An air supply of about 0.35 kg is worn on the upper arm. Design the band that holds it there.

- The band passes under the supply's housing through a tunnel 51 mm wide and 2.1 mm high at its middle
- As first set, the inside of the band lies at a radius of 50 mm, a girth of about 315 mm; it must let out to 372 mm, for a large man's arm
- It closes through a rectangular loop of 3 mm wire, with an opening 53 by 10 mm
- A piece of hook tape, 40 mm long, 50 mm wide and 1 mm thick, will be sewn to the band's free end and must find something to grip at every setting
- One hand has to be able to set it
- Sweat and daily wear; 20 a year

The tunnel and the loop together allow a band 50 mm wide, and that width spreads the weight on the arm. At 1.5 mm thick the webbing passes the 2.1 mm tunnel with some play.

I choose nylon webbing with loop pile woven on one face, laid outward. The hook tape can then grip anywhere along the band, and no separate loop strip has to be sewn on.

One end is folded round the loop's bar and back by about 30 mm, and box-stitched. The other goes through the loop and back over the outside, so one hand can pull it tight. That tail is about 105 mm long. It can be let out by about 50 mm with all of the hook tape still lying on pile, which falls 7 mm short of the 57 mm asked for. At the largest setting about 33 by 50 mm of hooks still lies on pile. At 7 N/cm2 in shear that holds about 115 N, and the supply weighs 3.4 N, so the band holds there too.

The part in FreeCAD (millimetres):

```python
"""Arm band. Webbing with loop pile on its outer face. One end is folded round the band loop and box-stitched to itself; the other is pulled through and laid back."""

import FreeCAD as App
import Part
from FreeCAD import Vector
from math import asin, atan2, copysign, cos, degrees, radians, sin

BAND_R, BAND_W, BAND_T = 51, 50, 1.5
BAND_LOOP_ANGLE, BAND_LOOP_WIRE, BAND_LOOP_SPAN = 68, 3, 13
BAND_HEM, BAND_TAIL = 32, 115  # degrees that its two ends are folded back
PATCH_T = 1
FOLD_PLAY, FOLD_RISE = 0.05, 0.1


def polar(r, angle):
    return Vector(r * cos(radians(angle)), r * sin(radians(angle)), 0)


def wound(circles, first, last):
    """A tape's way round circles (centre, radius; clockwise if negative), between two angles on the outer ones: centre, radius, start and sweep of each arc."""
    ends = [first]
    for (a, ra), (b, rb) in zip(circles, circles[1:]):
        heading = degrees(atan2((b - a).y, (b - a).x) - asin((rb - ra) / (b - a).Length))
        ends += [heading - copysign(90, ra), heading - copysign(90, rb)]
    ends.append(last)
    return [(centre, abs(r), start, copysign((end - start) * copysign(1, r) % 360, r)) for (centre, r), start, end in zip(circles, ends[::2], ends[1::2])]


def fold_r(wire, thick):
    return (wire + thick) / 2 + FOLD_PLAY


def bar_r(r, wire, thick):
    """How far from the arm's axis a loop's bars lie, on a tape of radius r."""
    return r + fold_r(wire, thick) + FOLD_RISE


def span_angle(r, span):
    return 2 * degrees(asin(span / 2 / r))


def band_way():
    bar, fold, over = bar_r(BAND_R, BAND_LOOP_WIRE, BAND_T), fold_r(BAND_LOOP_WIRE, BAND_T), BAND_R + BAND_T + FOLD_PLAY
    second = BAND_LOOP_ANGLE + span_angle(bar, BAND_LOOP_SPAN)
    circles = [(Vector(), over), (polar(bar, BAND_LOOP_ANGLE), fold), (Vector(), -BAND_R), (polar(bar, second), fold), (Vector(), over + PATCH_T)]
    return wound(circles, BAND_LOOP_ANGLE - BAND_HEM, second + BAND_TAIL)


arcs = band_way()
thick = BAND_T
wide = BAND_W

sides = [[[centre + polar(r + way * copysign(thick / 2, sweep), start + sweep * f) for f in (0, 0.5, 1)] for centre, r, start, sweep in arcs] for way in (1, -1)]
outline = sides[0] + [points[::-1] for points in reversed(sides[1])]
edges = []
for points, after in zip(outline, outline[1:] + outline[:1]):
    edges.append(Part.Arc(*points).toShape())
    edges.append(Part.LineSegment(points[-1], after[0]).toShape())

profile = Part.Face(Part.Wire(edges))
profile.translate(Vector(0, 0, -wide / 2))

result = profile.extrude(Vector(0, 0, wide))
Part.show(result)
```
